Please design the threaded seat for a bolt that keeps a plastic bush in its guide tube. The tube is steel, 120 mm outside and 110 inside, with a 12.5 mm hole at each bolt. The bush inside it has a 4.5 mm wall, and a 100 mm beam slides through the bush.

The bolt is an M12 × 25 hexagon bolt without a washer, pointing at the tube's axis. Its tip must enter the bush by at least 3 mm but must never touch the beam. Allow 1 kN of drag along the tube. The seat is on the outside of the tube, under the machine, in mud and wash water, and is painted with the frame. Eight go into each machine, 2,400 a year.

A 5 mm tube wall is too thin to hold an M12 thread, so a round boss is welded on over the hole. It is sawn from 25 mm bright S355 bar; the flat end sits on the tube's crown and the fillet weld closes the small gaps at the sides. The 25 mm diameter leaves 6.5 mm of wall round the thread for that weld.

The length does the real work. With 16.2 mm the bolt's head bears 60 + 16.2 = 76.2 mm from the tube's axis, so its tip ends at 76.2 − 25 = 51.2 mm. That is 3.8 mm inside the tube's bore and 1.2 mm short of the beam, or about 0.7 mm when the beam lies against the bush there. The bush then bears on 12 × 3.8 mm, which is 22 MPa at 1 kN.

A 16 mm boss would leave only half a millimetre there. An M12 × 25 bolt may be 0.4 mm over length, and such a boss sawn 0.2 mm short then lets the tip touch the beam. So the boss is drawn at 16.2 mm; saw it 16.0 to 16.4 mm long. The longest bolt then still clears the beam by 0.1 mm, and the shortest still enters the bush by 3.1 mm. Before the beam goes in, feel that every tip lies at least half a millimetre below the bush's bore, and grind back any that doesn't; ground to that depth, it is still 4 mm in the bush. A tip flush with the bore would touch a beam that lies there. Wear of the bush uses up the same half millimetre, so renew the bush before it has worn that much at a bolt.

The thread runs right through and is tapped after welding, so heat and spatter can't spoil it.

CAD program (FreeCAD, mm):

```python
"""Keeper boss. z = 0 is the end that sits on the tube's crown, 60 mm from the tube's axis; z points outward, to the bolt's head."""

import FreeCAD as App
import Part
from FreeCAD import Vector

KEEPER_BOSS = (25, 16.2)  # sawn 16.0 to 16.4 long: the bolt's tip stays in the bush and off the beam


def make_ring(bore, outside, width):
    """A plain ring about z, standing on z = 0."""
    return Part.makeCylinder(outside / 2, width).cut(Part.makeCylinder(bore / 2, width))


result = make_ring(12, *KEEPER_BOSS)
Part.show(result)
```
